A sprung chain tensioner stands beside a robot's side wall, and this bracket holds it there. Take as datum the wall's outer face at the height where the tensioner's own 5 mm foot rests: that foot has M5 threads 13 mm out from the wall, 17 mm to each side of the middle, and the wall has M5 threads 28 mm below the datum, 26 to each side. As the chain wears, the tensioner must be let down by up to 17 mm without new holes, and when a stone jams the track it pushes up with 408 N, 39 mm out from the wall; the place is outdoors and wet, and six brackets a year are needed.

The two faces it joins stand at right angles, so extruded angle gives the shape without a bend or a weld. I take 6063-T6, 40 × 20 × 5 mm, and saw it 70 mm long.

The upward push bends the horizontal leg most where it meets the other: 408 × 34 / (70 × 5² / 6) = 48 MPa, against a yield of about 170. The 20 mm leg holds the two foot screws, which come from below.

For the wear, the wall screws pass through milled slots 5.5 mm wide with 17 mm of travel. On a new chain the screws sit at the slots' lower ends, so an upward push bears on them directly. Once the bracket has been let down, it holds by friction under the washers, so those screws must be tight. The 40 mm leg leaves 9 mm of metal below the slots.

The part in build123d (millimetres):

```python
"""Lower angle. The origin is the heel; the legs point outward and down."""

from build123d import *

CLEAR = {3: 3.4, 4: 4.5, 5: 5.5, 6: 6.6, 8: 9.0}
SKIN_T = 1
WALL_X = 265
PLATE_T = 8
SKIN_X = WALL_X + PLATE_T + SKIN_T
ANGLE_L = 70
UPPER_T = 5
LOWER_W, LOWER_H, LOWER_T = 20, 40, 5
ANGLE_SCREW_Y, ANGLE_SCREW_X, WALL_SCREW_Y, WALL_SCREW_DROP = 17, 287, 26, 33
TAKE_UP = 17                                        # slots let the tensioner down as the chain wears, which takes up 20 mm of it
UP = (Align.CENTER, Align.CENTER, Align.MIN)
PX = (1, 0, 0)
PZ = (0, 0, 1)
NZ = (0, 0, -1)
BOTH = (-1, 1)


def at(point, z_dir=PZ, x_dir=None):
    return Location(Plane(point, x_dir=x_dir, z_dir=z_dir))


def holes(points, along, d, depth):
    with Locations(*[at(p, along) for p in points]):
        Cylinder(d / 2, depth, align=UP, mode=Mode.SUBTRACT)


LOWER_TOP_HOLES = [(ANGLE_SCREW_X - SKIN_X, s * ANGLE_SCREW_Y, 0) for s in BOTH]
LOWER_WALL_HOLES = [(0, s * WALL_SCREW_Y, UPPER_T - WALL_SCREW_DROP) for s in BOTH]


def take_up_slots():
    with BuildSketch(Plane.YZ) as slots:
        with Locations(*[(y, z + TAKE_UP / 2) for _, y, z in LOWER_WALL_HOLES]):
            SlotCenterToCenter(TAKE_UP, CLEAR[5], rotation=90)
    return slots.sketch


with BuildPart() as angle:
    with BuildSketch(Plane.XZ):
        Rectangle(LOWER_W, LOWER_T, align=(Align.MIN, Align.MAX))
        Rectangle(LOWER_T, LOWER_H, align=(Align.MIN, Align.MAX))
    extrude(amount=ANGLE_L / 2, both=True)
    holes(LOWER_TOP_HOLES, NZ, CLEAR[5], LOWER_T)
    extrude(take_up_slots(), LOWER_T, dir=PX, mode=Mode.SUBTRACT)

result = angle.part
```
